A 400 N gas spring raises the tiller of our car mover. I need the bracket that takes the spring's upper end inside the tiller head.

Datum: x = 0 at the spring's upper eye, forward positive; y = 0 on the spring's centre plane; z = 0 on the steel plate below, which is open to welding. The eye is at z = 59. It is 6 mm thick and turns on an 8 × 8 mm shoulder screw with an M6 thread, whose shoulder ends at y = −4.

The plate has an opening for the spring. On the side y < −3 the plate is solid from x = −3 to x = 25. The spring pushes up and forward, at most 18° from vertical. With the tiller down, its 18 mm tube reaches z = 22, and its edge comes to x = −2.4. One per machine, 150 a year, dry inside the head.

The spring pushes on a point 59 mm above the plate, so the bracket is a short post, and bending sets its size. I cut it from 8 mm S235 plate, tap the eye M6 and weld the foot down. The plate's face at y = −4 is the seat for the screw's shoulder, so no spacer is needed.

The foot is 14 mm long, from x = 1 to 15, on the solid part of the plate. At 18° the push bends it by about 10 N m: 10,000 / (8 × 14² / 6) = 38 MPa. The spring pushes 8 mm to one side of the plate's middle, which adds about 21 MPa. S235 is ample.

The rear edge stays upright at x = 1 for the first 30 mm, which keeps it about 3 mm from the spring's tube with the tiller down. Only above that does the outline swing back to an 11 mm radius round the thread.

CAD program (OpenSCAD, mm):

```openscad
// Strut lug. The brief's origin lies at (-83, 8, 1126) here; the axes point the same way.

$fn = 96;

FOOT_TOP = 1120;
FOOT_TOP_T = 6;
STRUT_EYE = [-83, 1185];
HEAD_Z = FOOT_TOP + FOOT_TOP_T;

eps = 0.01;

heel = [-82, HEAD_Z];
toe = [-68, HEAD_Z];
notch = [-82, HEAD_Z + 30];

// Round holes through a plate of the given thickness, centred on its mid-plane.
module holes(points, diameter, thickness) {
    for (p = points)
        translate(p)
            cylinder(d = diameter, h = thickness + 2 * eps, center = true);
}

module outline() {
    // The foot, up to the inner corner at the notch
    polygon([heel, toe, STRUT_EYE, notch]);

    // The eye, with its flanks tangent to the round
    hull() {
        translate(STRUT_EYE) circle(r = 11);
        polygon([notch, toe, STRUT_EYE]);
    }
}

module lug() {
    rotate([90, 0, 0])
        difference() {
            linear_extrude(height = 2 * 4, center = true) outline();
            holes([STRUT_EYE], 6, 2 * 4);
        }
}

lug();
```
